This is the outer pole of a permanent-magnet holding brake: it leads the flux round the coil and is the face that the armature grips. The armature, 80 mm across, presses on it with about 720 N and must hold at least 7 N m at a friction of 0.3.

Measure from the front face, which lies on the magnets' carrier. A carrier collar, 48.95 mm across, enters 6 mm. The coil behind is 47.4 mm inside, 74.8 mm outside and 11.5 mm long. The inner pole ends at 18.85 mm; the armature must touch your part first, by 0.05 mm. Four M5 screws on a 64 mm circle at 45° reach in 5.4 mm and hold the brake together. A 2 mm dowel enters 3.5 mm at 37 mm radius, 77° round. Underneath sits a small socket with a 9 mm wide foot: M3 × 8 screw at 3 mm, coil leads at 9 mm. Windings start at 84 mm diameter. Make 3,000 a year.

The part is a cup: a back 6 mm thick that gathers the magnets' flux and a thin wall that takes it round the coil to the armature. Free-cutting steel 11SMnPb30 is soft magnetically and turns well from hollow bar.

Friction belongs as far out as possible. The cup is 80 mm outside and 75 mm inside, so the rim touches at a mean radius near 39 mm: 720 × 0.3 × 0.039 = 8.4 N m. The pressure there is about 1.3 MPa. The length is ground to 18.9 mm, 0.05 mm past the inner pole.

The back has a 49 mm centring bore and four M5 threads right through, which the screws nearly fill without reaching the coil. The dowel hole is blind, 4 mm deep.

A flat, milled 0.5 mm deep underneath and so 12.6 mm wide, seats the socket. The M3 thread runs into the solid back, and a 5 mm hole through the wall lets the coil's leads out.

CAD program (CadQuery, mm):

```python
"""Brake outer pole."""

from math import cos, radians, sin, tan
import cadquery as cq

LEAD_IN = 0.5
PITCH = {2.5: 0.45, 3: 0.5, 4: 0.7, 5: 0.8, 6: 1}
THREAD_RUNOUT = 2  # pitches that a blind hole is drilled past its thread
FACE_PCD = 64
BRAKE_D = 80
POLE_FLANGE = 5
BODY_L = 27
CARRIER_T = 3.1
COLLAR_D = 49
DOWEL_D = 2
DOWEL_R = 37
DOWEL_ANGLE = 77
DOWEL_HOLE_D = DOWEL_D + 0.2
DOWEL_IN_CUP = 4
CUP_BACK, CUP_BORE, CUP_HOLE_D, CUP_HOLE_Z = 6, 75, 5, 9
CUP_L = BODY_L - POLE_FLANGE - CARRIER_T
SOCKET_FLAT = 39.5
SOCKET_FLAT_W = 16
SOCKET_THREAD = 7.5


def polar(r, angle):
    return r * cos(radians(angle)), r * sin(radians(angle))


def ring_of(pcd, count, first=0):
    return [polar(pcd / 2, first + 360 * k / count) for k in range(count)]


def section(points):
    """Half section of a round piece, from (diameter, z) points."""
    return cq.Workplane("XZ").polyline([(d / 2, z) for d, z in points]).close()


def drill_depth(d, thread):
    return thread + THREAD_RUNOUT * PITCH[d]


def blind_thread(d, thread):
    """A tapped hole below z = 0, with the tap drill's run-out and point."""
    core, depth = d - PITCH[d], drill_depth(d, thread)
    return section([(0, 0), (d, 0), (d, -thread), (core, -thread), (core, -depth), (0, -depth - core / 2 / tan(radians(70)))]).revolve(360, (0, 0, 0), (0, 1, 0))


def blind_hole(d, depth):
    """A drilled hole below z = 0, with its point."""
    return section([(0, 0), (d, 0), (d, -depth), (0, -depth - d / 2 / tan(radians(70)))]).revolve(360, (0, 0, 0), (0, 1, 0))


FACE_HOLES = ring_of(FACE_PCD, 4, 45)
DOWEL_XY = polar(DOWEL_R, DOWEL_ANGLE)


def outer_pole_profile():
    return [(COLLAR_D, -CUP_BACK), (COLLAR_D, -LEAD_IN), (COLLAR_D + 2 * LEAD_IN, 0), (BRAKE_D, 0), (BRAKE_D, -CUP_L),
            (CUP_BORE + 0.6, -CUP_L), (CUP_BORE, 0.3 - CUP_L), (CUP_BORE, -CUP_BACK)]


def flat_point(z):
    """A point on the outer pole's flat, which carries the socket."""
    return 0, -SOCKET_FLAT, -z


def on_flat(z):
    return cq.Workplane(cq.Plane(origin=flat_point(z), xDir=(1, 0, 0), normal=(0, -1, 0)))


pole = (
    section(outer_pole_profile())
    .revolve(360, (0, 0, 0), (0, 1, 0))
    .copyWorkplane(cq.Workplane("XY"))
    .pushPoints(FACE_HOLES)
    .hole(5, CUP_BACK)
    .cut(blind_hole(DOWEL_HOLE_D, DOWEL_IN_CUP).translate((*DOWEL_XY, 0)))
    .copyWorkplane(on_flat(0))
    .slot2D(2 * CUP_HOLE_Z + SOCKET_FLAT_W, SOCKET_FLAT_W, 90)
    .cutBlind(BRAKE_D / 2 - SOCKET_FLAT)
    .copyWorkplane(on_flat(CUP_HOLE_Z))
    .hole(CUP_HOLE_D, BRAKE_D - CUP_BORE)
    .cut(blind_thread(3, SOCKET_THREAD).rotate((0, 0, 0), (1, 0, 0), 90).translate(flat_point(CUP_BACK / 2)))
)

result = pole
```
